An electric actuator raises a mower's deck by pushing a square bar lengthwise. A pair of these parts, one on each side of the actuator's rod end, passes the push to the bar.

Datum: the rod pin's axis, in the actuator's middle plane.
- Rod end: 29.2 mm wide, 27 mm in diameter, on an M10 screw.
- Bar: 30 mm square tube with a 2 mm wall. Its middle lies 73 mm below the pin and 16 mm farther out from the machine than the actuator's plane.
- The actuator pushes along the bar with up to 6 kN, shared by the pair. Normal lifting takes half of that.
- The rod tilts by about 6° as the deck moves.
- One shape should serve both sides of the rod.
- Rain, dust and vibration; 600 a year.

The bar and the gap for the rod end are both 30 mm wide, but 16 mm apart sideways. A plate with a 16 mm joggle bridges that, and the same piece fits either side. It is laser-cut from 5 mm S355MC and bent twice, with the slanted part 30° from upright.

The foot laps 24 mm of the bar's side for welding. The lower bend begins within 1 mm of the bar's top edge, so the foot lies flat. The plate is 48 mm wide up to its shoulders, then narrows to an eye of 16 mm radius with a 10.3 mm hole.

At the bar's top edge each lug bends with 3 kN x 58 mm = 174 N m. Over 1,920 mm³ that is 91 MPa. The joggle adds a twist of 3 kN x 16 mm = 48 N m, which a flat plate resists poorly: over 374 mm³ it makes 128 MPa of shear. The push itself adds 19 MPa in the middle of the plate's width, and 147 MPa of shear strains the steel like 255 MPa of tension. S235 yields at 235 MPa, so at the full 6 kN a lug of that steel would be 8% over. Hence the S355MC, which yields at 355 MPa, 1.39 times those 255 MPa. It takes the bends' 5 mm inner radius cold, and welds to the bar as readily as S235. This is the weak spot, and the pair should be proved at the full 6 kN.

The model, in build123d:

```python
"""Rod lug. Its origin is the actuator's rod pin, on the outer face; +y is toward the bar."""

import math
from build123d import *

TUBE = 50
RAIL_Y, RAIL_Z = 545, 412  # middle of a side rail
RAIL_OUT = RAIL_Y + TUBE / 2
CRANK_Y = 586
CRANK_T = 8
CRANK_UPPER = (24, 95)
BAR = 30
BAR_Y = CRANK_Y + CRANK_T / 2
BAR_Z = RAIL_Z + CRANK_UPPER[1]
ROD_PIN = (-103, 580)
ROD_LUG_T = 5  # S355MC: in S235 the joggle's twist would make it yield at 6 kN
ROD_LUG_W = 48
ACTUATOR_POST_T = 8
ACTUATOR_Y = RAIL_OUT + ACTUATOR_POST_T / 2  # the actuator's clevis straddles its post, and pushes in the post's plane
ROD_LUG_ANGLE, ROD_LUG_FOOT, ROD_LUG_R = 30, 26, 16  # the lugs are joggled inward from the bar to that plane
BASE = (Align.CENTER, Align.CENTER, Align.MIN)
CUT = Mode.SUBTRACT


def polar(radius, degrees):
    return radius * math.cos(math.radians(degrees)), radius * math.sin(math.radians(degrees))


def path_through(points, close=False):
    """Lines through points (x, y); a third number rounds that corner."""
    spots, marks, edges = [Vector(p[0], p[1]) for p in points], [], []
    for k, (point, spot) in enumerate(zip(points, spots)):
        if len(point) < 3 or not point[2]:
            marks.append((spot, spot))
            continue
        back, on = (spots[k - 1] - spot).normalized(), (spots[(k + 1) % len(spots)] - spot).normalized()
        half = math.radians(back.get_angle(on)) / 2
        reach = point[2] / math.tan(half)
        middle = spot + (back + on).normalized() * (point[2] / math.sin(half) - point[2])
        marks.append((spot + back * reach, middle, spot + on * reach))
    for k, mark in enumerate(marks):
        if len(mark) == 3:
            edges.append(Edge.make_three_point_arc(*mark))
        if close or k + 1 < len(marks):
            edges.append(Edge.make_line(mark[-1], marks[(k + 1) % len(marks)][0]))
    return Wire(edges)


def outline(points):
    """The face inside such a path."""
    area = sum(a[0] * b[1] - a[1] * b[0] for a, b in zip(points, [*points[1:], points[0]]))
    return Face(path_through(points if area > 0 else points[::-1], close=True))


def headings(wheels):
    """Direction of each free run of a band that goes anticlockwise round wheels (x, y, radius)."""
    return [math.degrees(math.atan2(b[1] - a[1], b[0] - a[0]) + math.asin((a[2] - b[2]) / math.dist(a[:2], b[:2]))) for a, b in zip(wheels, [*wheels[1:], wheels[0]])]


def band(wheels):
    """The closed path round wheels, starting where it meets the first; a negative radius bends it inward."""
    ways, edges = headings(wheels), []

    def on(wheel, way):
        return Vector(*wheel[:2]) + Vector(*polar(wheel[2], way - 90))

    for k, wheel in enumerate(wheels):
        turn = (ways[k] - ways[k - 1]) % 360 - (360 if wheel[2] < 0 else 0)
        edges.append(Edge.make_three_point_arc(on(wheel, ways[k - 1]), on(wheel, ways[k - 1] + turn / 2), on(wheel, ways[k])))
        edges.append(Edge.make_line(on(wheel, ways[k]), on(wheels[(k + 1) % len(wheels)], ways[k])))
    return edges


def wrapped(wheels):
    return Face(Wire(band(wheels)))


def folded(points, thickness, radius):
    """Section of a folded sheet: points run along one face, and the metal lies to their left."""
    spots = [Vector(*p) for p in points]
    ways = [(b - a).normalized() for a, b in zip(spots, spots[1:])]
    near, far = [], []
    for k, spot in enumerate(spots):
        a, b = ways[max(k - 1, 0)], ways[min(k, len(ways) - 1)]
        other = spot + Vector(-a.Y - b.Y, a.X + b.X) * (thickness / (1 + a.dot(b)))
        turn = a.cross(b).Z
        radii = (0, 0) if abs(turn) < 1e-9 else (radius + thickness, radius) if turn > 0 else (radius, radius + thickness)
        near.append((spot.X, spot.Y, radii[0]))
        far.append((other.X, other.Y, radii[1]))
    return outline(near + far[::-1])


def holes(diameter, spots, plane=Plane.XY, reach=(-200, 200)):
    """Round holes square to a plane."""
    with Locations(*[plane.location * Pos(x, y, reach[0]) for x, y in spots]):
        Cylinder(diameter / 2, reach[1] - reach[0], align=BASE, mode=CUT)


ROD_LUG_SET, ROD_LUG_KNEE = BAR_Y - ACTUATOR_Y, BAR_Z + BAR / 2 + 2 - ROD_PIN[1]
ROD_LUG_SECTION = [(ROD_LUG_SET, ROD_LUG_KNEE - ROD_LUG_FOOT), (ROD_LUG_SET, ROD_LUG_KNEE), (0, ROD_LUG_KNEE + ROD_LUG_SET / math.tan(math.radians(ROD_LUG_ANGLE))), (0, ROD_LUG_R + 1)]

low, half, shoulder = ROD_LUG_KNEE - ROD_LUG_FOOT, ROD_LUG_W / 2, -22
sides = [(3 - half, low + 3, 3), (half - 3, low + 3, 3), (half - ROD_LUG_R, shoulder, ROD_LUG_R), (0, 0, ROD_LUG_R), (ROD_LUG_R - half, shoulder, ROD_LUG_R)]
with BuildPart() as piece:
    extrude(Plane.YZ * folded(ROD_LUG_SECTION, ROD_LUG_T, ROD_LUG_T), ROD_LUG_W, both=True)
    extrude(Plane.XZ * wrapped(sides), BAR, both=True, mode=Mode.INTERSECT)
    holes(10.3, [(0, 0)], Plane.XZ)

result = piece.part
```
